Behind this side cover of a serving robot lie a drive wheel and its motor. Fitters must get it off quickly, sideways, with the robot standing. Sizes in mm: x to the rear from the base's middle, y to the right, z up from the floor.

- Edges it meets: the nose at x = -96, the tail at x = 200, and the skirt along a line from (-96, 196) by corners at (26, 496) and (140, 468), rounded to radii of 32 and 36, to (200, 190) in x and z.
- It continues their surface: the base's wall, 213 out at z = 10 and leaning in by 3 degrees, and above it the skirt, up to 211 out.
- Wheel: outer face at y = 195, centre at x = -10, z = 75, diameter 150.
- Fixings on the robot: M4 threads at x = -87 and 150, z = 30; three push-in catches at (-15, 285), (112, 285) and (100, 440) in x and z.
- A sonar pair looks out at x = 16, z = 346: two eyes of 18, 23 apart. A 3 mm lead passes at x = 80, z = 42.
- A scanner looks out between z = 190 and 230, back to x = -33.
- 300 a year.

One curved skin from the floor to the skirt uncovers wheel and motor in one go, so the flank is a single vacuum-formed ABS shell, 3 mm thick, routed to its outline, drilled and painted. It is open toward the robot and comes off square to its side.

Its wall follows the neighbours' surface. At axle height the inside lies 206.6 mm out, 11.6 mm clear of the wheel.

The edge stands back 0.5 mm from each shut line. The lower edge is 16 mm above the floor, and the top reaches about 490 mm.

A slot from z = 190 to 230 mm, open to the front and ending at x = -33, leaves the scanner its view. Two holes of 18 mm take the sonar's eyes, two of 4.5 mm the M4 screws, and one of 8 mm the lead. Nothing is drilled for the three catches, whose studs are held inside the shell, so only two screws have to come out.

The model, in CadQuery:

```python
"""Right flank."""

import math
import cadquery as cq

SIDES = (-1, 1)  # left, right
HEAVY = 6.35
WALL = 3
GAP = 0.5  # each shell stands back so far from a shut line
DRAFT = 1.5
LEAN = math.tan(math.radians(DRAFT))
CLEAR = {3: 3.4, 4: 4.5, 5: 5.5, 6: 6.6, 8: 9}
BASE_X, BASE_Y, BASE_FOOT, BASE_TOP = 255, 213, 10, 186
NOSE_R, TAIL_R, SHOULDER_R, BASE_LEAN = 105, 70, 44, math.tan(math.radians(3))
LIP_Z, HEM_Z, SLOT_END = 190, 230, -33  # the scanner's slot
PAD_STUB = 8
LEAD_Z, FLANK_LEAD_X = 42, 80  # height of the cover's lead hole, and its place along the flank
FLANK_BLOCK_X = (-87, 150)
TAIL_BLOCK = 15.875
SKIRT_SEAM = 64
SKIRT = (
    (130, -212, 247, 206, 2.55, 3.3), (190, -209, 243, 204, 2.55, 3.3), (250, -209, 244, 205, 2.55, 3.3),
    (310, -208, 251, 209, 2.55, 3.3), (370, -202, 255, 211, 2.55, 3.3), (430, -191, 252, 210, 2.55, 3.3),
    (490, -174, 246, 204, 2.55, 3.3), (550, -153, 238, 192, 2.55, 3.3), (610, -129, 228, 174, 2.55, 3.3),
    (670, -103, 215, 150, 2.55, 3.3), (730, -74, 199, 122, 2.55, 3.3), (790, -42, 181, 90, 2.55, 3.3))
WAIST_Z = 699
FLANK_FRONT, FLANK_REAR = -96, 200
FLANK = [(FLANK_FRONT, 0), (FLANK_REAR, 0), (FLANK_REAR, LIP_Z), (140, 468), (26, 496), (FLANK_FRONT, LIP_Z + 6)]
FLANK_REAR_R, FLANK_TOP_R = 36, 32
SONAR_Z = 346
SONAR_D = 18
SONAR_PITCH = 23
SONAR_AIM = (16, 210)
BOND = 0.05
CHASSIS_Z = 16
FLOOR = CHASSIS_Z + HEAVY


def inset_corners(corners, by):
    """The corners of an anticlockwise outline, moved inward."""
    points, moved = [cq.Vector(*c) for c in corners], []
    for k, p in enumerate(points):
        a, b = (p - points[k - 1]).normalized(), (points[(k + 1) % len(points)] - p).normalized()
        q = p + cq.Vector(-a.y - b.y, a.x + b.x) * (by / (1 + a.dot(b)))
        moved.append((q.x, q.y))
    return moved


def girth(row, turn):
    """A point on a level section. Both halves lean in from the seam by the draft."""
    z, front, rear, half, full_front, full_rear = row
    c, s = math.cos(turn), math.sin(turn)
    n, deep = (full_front, SKIRT_SEAM - front) if c < 0 else (full_rear, rear - SKIRT_SEAM)
    k = (abs(c) ** n + abs(s) ** n) ** (-1 / n)
    return cq.Vector(SKIRT_SEAM + deep * k * c, k * s * (half - LEAN * deep * k * abs(c)), z)


def half_section(i, way, inset, count=24):
    """The front (-1) or rear (1) half of a row's section, that far under the skin."""
    row, below, above = SKIRT[i], SKIRT[max(i - 1, 0)], SKIRT[min(i + 1, len(SKIRT) - 1)]
    points = []
    for j in range(count + 1):
        turn = math.pi / 2 - way * math.pi * j / count
        up = girth(above, turn) - girth(below, turn)
        out = (girth(row, turn + 0.01) - girth(row, turn - 0.01)).cross(up).normalized()
        points.append(girth(row, turn) - cq.Vector(out.x * (0 < j < count), out.y, 0) * (inset / (out.x ** 2 + out.y ** 2)))
    return cq.Edge.makeSpline(points, parameters=list(range(count + 1)))


def lofted(inset=0):
    sections = [cq.Wire.assembleEdges([half_section(i, way, inset) for way in SIDES]) for i in range(len(SKIRT))]
    return cq.Workplane(obj=cq.Solid.makeLoft(sections))


def base_body(inset=0):
    """Carried on down to the floor and a little below."""
    low, top = -20, BASE_TOP - inset

    def lean(half, z):
        return half - inset - BASE_LEAN * (z - BASE_FOOT)

    across = (
        cq.Workplane("YZ", origin=(-BASE_X - 5, 0, 0))
        .polyline([(-lean(BASE_Y, low), low), (lean(BASE_Y, low), low), (lean(BASE_Y, HEM_Z), HEM_Z), (-lean(BASE_Y, HEM_Z), HEM_Z)])
        .close()
        .extrude(2 * (BASE_X + 5))
    )
    return (
        cq.Workplane("XZ", origin=(0, BASE_Y + 5, 0))
        .polyline([(-lean(BASE_X, low), low), (lean(BASE_X, low), low), (lean(BASE_X, top), top), (-lean(BASE_X, top), top)])
        .close()
        .extrude(2 * (BASE_Y + 5))
        .edges("|Y").edges(">Z").edges(">X").fillet(TAIL_R - inset)
        .edges("|Y").edges(">Z").edges("<X").fillet(NOSE_R - inset)
        .intersect(across)
        .edges()
        .filter(lambda e: abs(e.Center().y) > BASE_Y / 2 and e.Center().z > 0)
        .fillet(SHOULDER_R - inset)
    )


def lower_body(inset=0):
    body = base_body(inset).union(lofted(inset))
    if inset:
        return body
    return (
        body.faces()
        .filter(lambda f: f.BoundingBox().zmax > WAIST_Z)
        .edges()
        .filter(lambda e: e.BoundingBox().zmax < BASE_TOP + 1)
        .fillet(2)
    )


def sonar_seat():
    """The tangent plane where the sonar's line of sight meets the skin; its x is level."""
    skirt = lofted()
    start = cq.Vector(30, 0, SONAR_Z)
    way = cq.Vector(SONAR_AIM[0], SONAR_AIM[1], SONAR_Z) - start
    sight = cq.Edge.makeLine(start, start + way * 2).intersect(skirt.val())
    point = max(sight.Vertices(), key=lambda v: v.Y).Center()
    normal = skirt.faces("<X").val().normalAt(point)
    return cq.Plane(origin=point, xDir=cq.Vector(0, 0, 1).cross(normal), normal=normal)


def side_wall(z):
    """The base cover's right face, at that height."""
    return cq.Plane(origin=(0, BASE_Y - BASE_LEAN * (z - BASE_FOOT), z), xDir=(1, 0, 0), normal=(0, 1, BASE_LEAN))


def drill(plane, d, points):
    """Rods that pass through the wall at points on a plane."""
    return cq.Workplane(plane).workplane(offset=-8).pushPoints(points).circle(d / 2).extrude(16)


def make_right_flank():
    room = cq.Workplane("XY").box(380, 200, 550 - CHASSIS_Z, centered=False).translate((-150, 100, CHASSIS_Z))
    edge = (
        cq.Workplane("XZ")
        .polyline(inset_corners(FLANK, GAP))
        .close()
        .extrude(-300)
        .edges("|Y").edges(">>Z[-2]").fillet(FLANK_REAR_R - GAP)
        .edges("|Y").edges(">Z").fillet(FLANK_TOP_R - GAP)
    )
    slot = (
        cq.Workplane("XY")
        .box(SLOT_END + 300, 300, HEM_Z - LIP_Z, centered=False)
        .translate((-300, 0, LIP_Z))
        .edges("|Y and >X")
        .fillet(5)
    )
    # The screws are reached from the side, with the robot standing.
    screw_z = FLOOR + TAIL_BLOCK / 2 + (WALL + BOND) * BASE_LEAN
    return (
        lower_body()
        .intersect(room)
        .cut(lower_body(WALL))
        .intersect(edge)
        .cut(slot)
        .cut(drill(sonar_seat(), SONAR_D, [(k * SONAR_PITCH / 2, 0) for k in SIDES]))
        .cut(drill(side_wall(screw_z), CLEAR[4], [(x, 0) for x in FLANK_BLOCK_X]))
        .cut(drill(side_wall(LEAD_Z), PAD_STUB, [(FLANK_LEAD_X, 0)]))
    )


result = make_right_flank()
```
